- Job: lies between a racing quadcopter's bottom plate and the battery strapped under it. It stops the pack from sliding and keeps it off the screw heads.
- Datum: plate centre, y to the nose.
- Fixing: glued to the underside of the plate, which is anodised aluminium, so that it stays there when the battery comes off.
- Screw heads under the plate, 5.7 mm across and 1.65 mm high: four at (±4.5, ±19.6), four at (±14, ±27). All must stay within reach of a key.
- Holes for a 2 mm key, 3.2 mm across, at (±12.75, ±12.75), must stay open.
- The plate is 30 mm wide at the middle, where a 20 mm strap wraps round it, and 83 mm long.
- Battery: 0.23 kg, soft-skinned, changed after every heat.
- Outdoors, with grass and dust.
- 1,500 a year.

The pack's soft skin must not meet a screw head. A 3 mm pad stands 1.35 mm proud of the 1.65 mm heads. Chloroprene rubber grips the pack and stands up to weather.

The outline goes round everything a key must reach. The pad is 27 mm wide at the middle, 1.5 mm inside the plate's edge on each side. Notches in its flanks leave the four key holes open. Beyond the inner screws it narrows to 19 mm, which passes between the outer heads.

The inner heads come in pairs 9.1 mm apart. Separate 6.5 mm holes would leave a strip of rubber only 2.6 mm wide between them, so I join each pair in one slot.

The pad is 70 mm long, which supports the pack well fore and aft. It is a flat shape with two slots, so a steel-rule die cuts it from sheet in one stroke.

CAD program (FreeCAD, mm):

```python
"""Battery pad."""

import math
import FreeCAD as App
import Part
from FreeCAD import Vector

DIAGONAL = 208
SPAN = DIAGONAL / 2 / math.sqrt(2)  # each motor axis from the centre lines
POST_X, POST_Y = 14, 27  # standoffs; each arm runs from its motor through one
ARM_ANGLE = math.degrees(math.atan2(SPAN - POST_Y, SPAN - POST_X))
PAD_T = 3
ROOT_PITCH = 12  # from the standoff to the inner root screw
PAD_QUARTER = [(13.5, 9.5, 1.2), (10.5, 10, 1.5), (10.5, 15.5, 1.5), (13.5, 16, 1.2), (13.5, 21, 3), (9.5, 25, 3), (9.5, 35, 3)]  # notched for the key to the stack screws
PAD_RELIEF = 6.5
ROOT_X = POST_X - ROOT_PITCH * math.cos(math.radians(ARM_ANGLE))
ROOT_Y = POST_Y - ROOT_PITCH * math.sin(math.radians(ARM_ANGLE))


def both_sides(half):
    """The right half of an outline, rear to front, and its mirror image."""
    return half + [(-x, *rest) for x, *rest in half[::-1] if x]


def four_ways(quarter):
    return both_sides([(x, -y, r) for x, y, r in quarter[::-1]] + quarter)


def corner_arcs(corners):
    """For each corner of an outline: where its radius starts, its middle and its end."""
    arcs = []
    for k, (x, y, r) in enumerate(corners):
        here = Vector(x, y, 0)
        a, b = ((Vector(*corners[i % len(corners)][:2], 0) - here).normalize() for i in (k - 1, k + 1))
        half = a.getAngle(b) / 2
        arcs.append((here + a * (r / math.tan(half)), here + (a + b).normalize() * (r / math.sin(half) - r), here + b * (r / math.tan(half))))
    return arcs


def outline(corners):
    """The face inside an outline with rounded corners."""
    arcs, edges = corner_arcs(corners), []
    for k, (start, middle, end) in enumerate(arcs):
        edges.append(Part.LineSegment(arcs[k - 1][2], start).toShape())
        if corners[k][2]:
            edges.append(Part.Arc(start, middle, end).toShape())
    return Part.Face(Part.Wire(edges))


def slot(x, y, width):
    """The face of a slot along X, its end centres at -x and x."""
    r = width / 2
    return Part.Face(Part.Wire([
        Part.LineSegment(Vector(-x, y - r, 0), Vector(x, y - r, 0)).toShape(),
        Part.Arc(Vector(x, y - r, 0), Vector(x + r, y, 0), Vector(x, y + r, 0)).toShape(),
        Part.LineSegment(Vector(x, y + r, 0), Vector(-x, y + r, 0)).toShape(),
        Part.Arc(Vector(-x, y + r, 0), Vector(-x - r, y, 0), Vector(-x, y - r, 0)).toShape(),
    ]))


PAD_OUTLINE = four_ways(PAD_QUARTER)

pad = outline(PAD_OUTLINE).extrude(Vector(0, 0, PAD_T))
for y in (ROOT_Y, -ROOT_Y):
    pad = pad.cut(slot(ROOT_X, y, PAD_RELIEF).extrude(Vector(0, 0, PAD_T)))  # round the inner root screws

result = pad
Part.show(result)
```
